Please design the lever that carries the fork of a pair of exhaust hanger pliers. Datum: the pivot axis, x toward the handles, y up, z toward the spring side.

- Pivot: a 6.9 mm journal at the origin. The lever must turn freely between faces at z = −0.05 and 3.1.
- Fork: its top face is at y = −33. A tab rises from it against your face at z = 3.05, from x = −27.5 to −1, with a 6 mm inside bend radius. Two 5.5 mm rivets pass through at (−20.5, −23.25) and (−7.5, −23.25).
- Handle: a channel 3.2 mm wide, centred on z = 0 and pointing 29° above x. Its 4 mm rivets are at (53.3, 47.7) and (69.9, 57.0).

The hand gives 300 N, at worst 115 mm beyond the front handle rivet. The fork carries up to 925 N, 60 mm in front of the pivot. Expect damp and road dirt. We need 20,000 a year.

The hub and the handle lie in different planes, so the lever is a 3 mm plate with one joggle, 1.55 mm high, between them. The nose stays flat for the tab.

At the front handle rivet the tail is 11.1 mm deep with a 4.1 mm hole. It sees 300 × 115 / 58 = 590 MPa, which calls for C45 hardened to about 45 HRC. The joggle's bends have a 4.5 mm inside radius, as tight as this plate takes.

A progressive die pierces, trims, joggles and cuts off the blank. The pivot hole is then reamed to 7 mm, for 0.1 mm of running clearance.

The nose ends 1.5 mm above the fork, which leaves 8.25 mm, or 1.5 rivet diameters, below the rivet centres. To reach that low inside the tab's 6 mm bend, its foot is bevelled at 25° after hardening. Blackening and oil keep off rust.

The model, in OpenSCAD:

```openscad
// Fork lever.

$fn = 96;
ARC_STEPS = 16;  // segments in each drawn arc, enough for the large radii
eps = 0.01;

PLATE = 3;
HUB_PLAY = 0.1;
RIVET_PLAY = 0.1;
NECK_PLAY = 0.2;
STEP = (PLATE + HUB_PLAY) / 2;  // from the middle plane to the middle of each hub
JOGGLE_R = 1.5 * PLATE;  // as tight as the steel bends
RAMP = 3.1;
NECK_JOGGLE = [64, 27.5];
UPPER = 1;
MIDDLE = 18.3;  // direction of the line between the handles
// a stud's place, and a handle's angle, from that line
STUD_RADIUS = 71.5;
SPREAD = 23.5;
SPLAY = 7;
HANDLE_RIVET_D = 4;
REAR_RIVET = [19, 1.3];
SHEET = 1.5;
NECK_FRONT = -4;
NECK_END = 23;
NECK_SLOPE = 4;
NECK_BACK = 8.6;
NECK_RIM = -5.6;
NECK_HALF = (PLATE + NECK_PLAY) / 2 + SHEET;
FORK_DROP = 33;
FORK_T = 4;  // 2.5 would yield at the tab under a full squeeze
TAB_R = 1.5 * FORK_T;  // as tight as the steel bends
TAB_SEAT = STEP + PLATE / 2;  // the tab lies flat on the nose, which therefore has no joggle
FORK_RIVET_XS = [-20.5, -7.5];
FORK_RIVET_D = 5.5;
NOSE_LIFT = 1.5;  // the nose's foot is bevelled to reach down into the tab's bend
EDGE_DISTANCE = 1.5 * FORK_RIVET_D;
FORK_RIVET_Z = NOSE_LIFT + EDGE_DISTANCE;
NOSE_FOOT = NOSE_LIFT - FORK_DROP;
NOSE_BEVEL = 25;
PIVOT_HOLE = 7;


function polar(radius, angle) = radius * [cos(angle), sin(angle)];

// A place on a handle shell, in the levers' plane.
function on_handle(side, x, z) =
    let (along = MIDDLE + side * SPLAY)
    polar(STUD_RADIUS, MIDDLE + side * SPREAD) + polar(x, along) + side * polar(z, along + 90);

// Height at x of a line that rises with the shell's neck.
function neck(x, level) = level + x * tan(NECK_SLOPE);

// Points of an arc.
function arc(centre, radius, start, end) =
    [for (i = [0:ARC_STEPS]) centre + polar(radius, start + (end - start) * i / ARC_STEPS)];

// Points of the arc that rounds the corner at p, between its neighbours a and b.
function fillet(a, p, b, radius) =
    let (
        u = (a - p) / norm(a - p),
        v = (b - p) / norm(b - p),
        half = acos(u * v) / 2,
        centre = p + (u + v) / norm(u + v) * radius / sin(half),
        from = p + u * radius / tan(half) - centre,
        start = atan2(from[1], from[0]),
        sweep = sign(cross(-u, v)) * (180 - 2 * half)
    )
    arc(centre, radius, start, start + sweep);

// An outline from corners [x, y, radius].
module rounded(corners) {
    n = len(corners);
    points = [for (corner = corners) [corner[0], corner[1]]];
    polygon([
        for (i = [0:n - 1])
            each fillet(points[(i + n - 1) % n], points[i], points[(i + 1) % n], corners[i][2])
    ]);
}

// Corners of the part of a lever that lies in its shell, from the back to the rim.
function tail(side) =
    let (
        back = NECK_BACK - NECK_HALF,
        corners = [
            [NECK_FRONT - 4, back, 20],
            [NECK_END, back, 2],
            [NECK_END, NECK_RIM, 2],
            [NECK_FRONT - 4, NECK_RIM, 20]
        ]
    )
    [for (c = corners) concat(on_handle(side, c[0], neck(c[0], c[1])), [c[2]])];

function tail_holes(side) =
    [for (at = [[0, 0], REAR_RIVET]) [on_handle(side, at[0], at[1]), HANDLE_RIVET_D + RIVET_PLAY]];


FORK_RIVETS = [for (x = FORK_RIVET_XS) [x, FORK_RIVET_Z - FORK_DROP]];
FORK_LEVER = [
    [-33, NOSE_FOOT, 3],
    [-24, -15.5, 20],
    [-18, -8, 20],
    [-5.5, 19, 20],
    [19, 35.5, 150],
    each tail(UPPER),
    [29, 27, 40],
    [19.5, 11, 30],
    [3.5, -24.5, 10],
    [-4.5, NOSE_FOOT, 4]
];
FORK_LEVER_HOLES = [
    [[0, 0], PIVOT_HOLE],
    each tail_holes(UPPER),
    for (at = FORK_RIVETS) [at, FORK_RIVET_D + RIVET_PLAY]
];
BEND_R = JOGGLE_R + PLATE / 2;


// Angle of the two bends of a joggle that drops so far.
function joggle_angle(drop) =
    atan2(2 * BEND_R, RAMP) + asin((drop - 2 * BEND_R) / norm([RAMP, 2 * BEND_R]));

// Plate that runs from far behind the hub through one joggle, down to the middle plane.
module joggled_sheet(hub, direction, distance) {
    turn = joggle_angle(hub);
    inner = BEND_R - PLATE / 2;
    outer = BEND_R + PLATE / 2;
    first = [distance, hub - BEND_R];  // centre of the first bend
    second = first + [
        2 * BEND_R * sin(turn) + RAMP * cos(turn),
        2 * BEND_R * cos(turn) - RAMP * sin(turn)
    ];  // centre of the second bend

    rotate([0, 0, direction])
        rotate([90, 0, 0])
            linear_extrude(160, center = true)
                polygon([
                    [-60, hub + PLATE / 2],
                    each arc(first, outer, 90, 90 - turn),
                    each arc(second, inner, 270 - turn, 270),
                    second + [100, -inner],
                    second + [100, -outer],
                    each arc(second, outer, 270, 270 - turn),
                    each arc(first, inner, 90 - turn, 90),
                    [-60, hub - PLATE / 2]
                ]);
}

// Cuts the sheet given as a child to the outline, with its holes.
module lever(outline, holes) {
    intersection() {
        children();
        linear_extrude(4 * PLATE, center = true)
            difference() {
                rounded(outline);
                for (hole = holes)
                    translate(hole[0])
                        circle(d = hole[1]);
            }
    }
}


BEVEL_RUN = TAB_R - NOSE_LIFT;
BEVEL_LAND = TAB_SEAT - BEVEL_RUN * tan(NOSE_BEVEL);

module bevel() {
    rise = eps * tan(NOSE_BEVEL);
    rotate([90, 0, 90])
        linear_extrude(80, center = true)
            polygon([
                [NOSE_FOOT - eps, BEVEL_LAND - rise],
                [NOSE_FOOT + BEVEL_RUN + eps, TAB_SEAT + rise],
                [NOSE_FOOT - eps, TAB_SEAT + rise]
            ]);
}

difference() {
    lever(FORK_LEVER, FORK_LEVER_HOLES)
        joggled_sheet(STEP, NECK_JOGGLE[0], NECK_JOGGLE[1]);
    bevel();
}
```
